A 400 kg magnetic lifter hangs from this shackle. Take the pin's axis and the lifter's centre plane as datum.

The pin is 13 mm in diameter. Its head and washer leave 77 mm for the shackle and the body between them. The body's two pockets have their floors 21 mm from the centre plane and a 20 mm radius round the pin. The shackle swings in them and comes to rest at 63° either way. The body's top, with its screw heads, is 19.5 mm above the pin. When the shackle lies down, a lever passes 94 mm from the pin, measured along the lifter.

The hoist's hook has a section 35 mm wide and 40 mm high. Its seat may be at most 111 mm above the pin. Proof load is 11,770 N, without yield. Workshop use, indoors, with oil about. 3,000 a year.

Bending in the bow decides this part. The bow has a centre-line radius of 29 mm, which leaves 44 mm inside for the 35 mm hook. Taken as a beam between the eyes, whose middles are 63 mm apart, it sees 11,770 × 63 / 4 = 185 Nm. In 14 mm bar that is about 690 MPa, and the curve adds about a fifth. It is 42CrMo4 hardened to 36 HRC, which yields near 1,000 MPa.

At this volume it is drop forged, and only the eyes are faced and drilled, to 13.5 mm in line. They are 30 mm across, so they turn 5 mm clear of the pockets' radius. Each is 13 mm wide. Together they span 76 mm, with 1 mm of play on the pin, and each stands 4 mm off its pocket's floor.

The hook's seat is 87 mm above the pin. Lying at 63°, the bow reaches 91 mm along the lifter and stays 3 mm from the lever. The legs taper to 11.5 mm toward the eyes. Zinc plating is baked.

The model, in FreeCAD:

```python
"""Shackle. Upright on the pin's axis."""

from math import cos, radians, tan

import FreeCAD as App
import Part
from FreeCAD import Vector

BAR_D, NECK_D, NECK_L, NECK_BLEND = 14, 11.5, 30, 3
BOW_R, BOW_Z, SPLAY = 29, 65, 2
EYE_Y, EYE_D, EYE_W, EYE_FACE_D, EYE_HOLE = 31.5, 30, 13, 23, 13.5
PIN_Y = EYE_Y + EYE_W / 2

leg = BOW_Z / cos(radians(SPLAY)) + BOW_R * tan(radians(SPLAY))
bow_ends = [
    App.Placement(Vector(0, 0, BOW_Z), App.Rotation(Vector(1, 0, 0), side * SPLAY))
    * App.Placement(Vector(0, side * BOW_R, 0), App.Rotation())
    for side in (1, -1)
]

section = Part.Face(Part.Wire(Part.Circle(Vector(0, 0, 0), Vector(0, 0, 1), BAR_D / 2).toShape()))
section.Placement = bow_ends[0]
shackle = section.revolve(Vector(0, 0, BOW_Z), Vector(1, 0, 0), 180 - 2 * SPLAY)

neck_h = NECK_L - EYE_FACE_D / 2 + 2
neck = Part.makeCone(NECK_D / 2, BAR_D / 2, neck_h, Vector(0, 0, NECK_L - leg - neck_h))
bar = Part.makeCylinder(BAR_D / 2, leg - NECK_L, Vector(0, 0, NECK_L - leg))
for end in bow_ends:
    bar.Placement = end
    neck.Placement = end
    shackle = shackle.fuse(bar).fuse(neck)

for side in (1, -1):
    inner_y = side * (EYE_Y - EYE_W / 2)
    outer_y = side * PIN_Y
    rim = Part.Arc(
        Vector(EYE_FACE_D / 2, inner_y, 0),
        Vector(EYE_D / 2, side * EYE_Y, 0),
        Vector(EYE_FACE_D / 2, outer_y, 0),
    ).toShape()
    sides = Part.makePolygon([
        Vector(EYE_FACE_D / 2, outer_y, 0),
        Vector(EYE_HOLE / 2, outer_y, 0),
        Vector(EYE_HOLE / 2, inner_y, 0),
        Vector(EYE_FACE_D / 2, inner_y, 0),
    ])
    profile = Part.Face(Part.Wire([rim] + sides.Edges))
    eye = profile.revolve(Vector(0, 0, 0), Vector(0, 1, 0), 360)
    shackle = shackle.fuse(eye)

# The necks meet the eyes in the only free-form edges
neck_edges = [e for e in shackle.Edges if isinstance(e.Curve, Part.BSplineCurve)]
result = shackle.makeFillet(NECK_BLEND, neck_edges)
Part.show(result)
```
